This is the lower leg of a small six-legged robot, between the knee servo and the foot post. A robot has six, so we make 12 a year.

Take the knee axis as datum, x outward and y up.
- The servo has a 22 mm disc on each face, 33 mm over both, each with four M2 threads on a 16 mm circle. Its stall torque is 1.8 N m.
- The thigh carries that servo. It is 32.2 mm wide over its screw heads, with a 13 mm radius round the knee axis. At full bend it folds back alongside the shin.
- The foot post is 33 mm wide and takes two 2.2 mm tapping screws from each side, at x 14.5, y -60 and -67.5. Its ball is at x 25, y -100.

It works in dry, salty sand.

Holding both discs keeps the servo's shaft from bending, so the shin is a fork. I cut it from 1.5 mm 5052 aluminium by laser and fold it twice, which needs no tooling for a dozen a year.

The sides are 33.4 mm apart inside: 0.2 mm of play at each disc, and enough for the thigh to fold in between. The web's inner face is 23.5 mm from the axis, well clear of the thigh's 13 mm radius. It joins the sides only beside the knee, from y -15 to 11. Further down the foot post ties them together.

The sides taper to 13.5 mm at the foot. At stall the ball pushes with 1.8/0.1 = 18 N. Through the pair of holes 20 mm below the knee that gives about 8 MPa, against a yield of 193, so the perforation costs nothing that matters. The web ends at y 11, level with the top of the sides. Run on upward as a tapered spike, to 58 mm above the axis, it would carry no more load and could stab: a tip only 3 mm wide and 1.5 mm thick would point up where a hand or a bare leg can come down on it.

The part in CadQuery (millimetres):

```python
"""Shin. The knee's fork: two tapered sides, joined by a short web."""

from math import cos, radians, sin
import cadquery as cq

SHEET = 1.5
BEND_R = 1.5
BEND = SHEET + BEND_R  # outside radius of a fold
PERF_D, PERF_PITCH = 4.5, 8
M2_CLEAR = 2.4
TAP_CLEAR = 2.5
DISC_SPAN = 33
DISC_CIRCLE = 16
DISC_HOLES = [(DISC_CIRCLE / 2 * cos(radians(a)), DISC_CIRCLE / 2 * sin(radians(a))) for a in range(45, 360, 90)]
FORK_PLAY = 0.4
FORK = DISC_SPAN + FORK_PLAY
CHEEK_R = 11
SHIN_WEB, SHIN_WEB_LOW, SHIN_LOW = 25, -15, -72
FOOT_SCREWS = [(14.5, -60), (14.5, -67.5)]


def grid(x0, x1, y0, y1, pitch=PERF_PITCH):
    return [(x0 + i * pitch, y0 + j * pitch) for j in range(int((y1 - y0) // pitch) + 1) for i in range(int((x1 - x0) // pitch) + 1)]


root, edge = SHIN_WEB - BEND, SHIN_WEB - BEND - SHEET
side = (
    cq.Workplane("XY", origin=(0, 0, FORK / 2 + SHEET))
    .polyline([(0, CHEEK_R), (0, 0), (-3, -10), (7, SHIN_LOW), (edge, SHIN_LOW), (edge, SHIN_WEB_LOW), (root, SHIN_WEB_LOW), (root, CHEEK_R)])
    .close()
    .extrude(-SHEET)
    .edges("|Z").edges("<Y").fillet(2)
    .moveTo(0, 0).circle(CHEEK_R).extrude(-SHEET)
    # the pattern that screws a cheek to a servo's disc
    .pushPoints(DISC_HOLES).hole(M2_CLEAR)
    .pushPoints([(0, 0)]).hole(6)
    .pushPoints([(14.5, 4), (14.5, -4), (14.5, -12), (5, -20), (13.5, -20)]).hole(PERF_D)
    .pushPoints([(11.5 + k, -28 - k * PERF_PITCH) for k in range(4)]).hole(PERF_D)
    .pushPoints(FOOT_SCREWS).hole(TAP_CLEAR)
)

half = FORK / 2 - BEND_R
outer, inner = BEND * sin(radians(45)), BEND_R * sin(radians(45))
# the web and its two bends, level with the top of the sides, so that nothing points up at a hand or leg
web = (
    cq.Workplane("XZ", origin=(0, CHEEK_R, 0))
    .moveTo(root, half + BEND)
    .threePointArc((root + outer, half + outer), (SHIN_WEB, half))
    .lineTo(SHIN_WEB, -half)
    .threePointArc((root + outer, -half - outer), (root, -half - BEND))
    .lineTo(root, -half - BEND_R)
    .threePointArc((root + inner, -half - inner), (SHIN_WEB - SHEET, -half))
    .lineTo(SHIN_WEB - SHEET, half)
    .threePointArc((root + inner, half + inner), (root, half + BEND_R))
    .close()
    .extrude(CHEEK_R - SHIN_WEB_LOW)
    .copyWorkplane(cq.Workplane("YZ", origin=(SHIN_WEB, 0, 0)))
    .pushPoints(grid(-9, 7, -4, 4)).hole(PERF_D)
)

result = web.union(side).union(side.mirror("XY"))
```
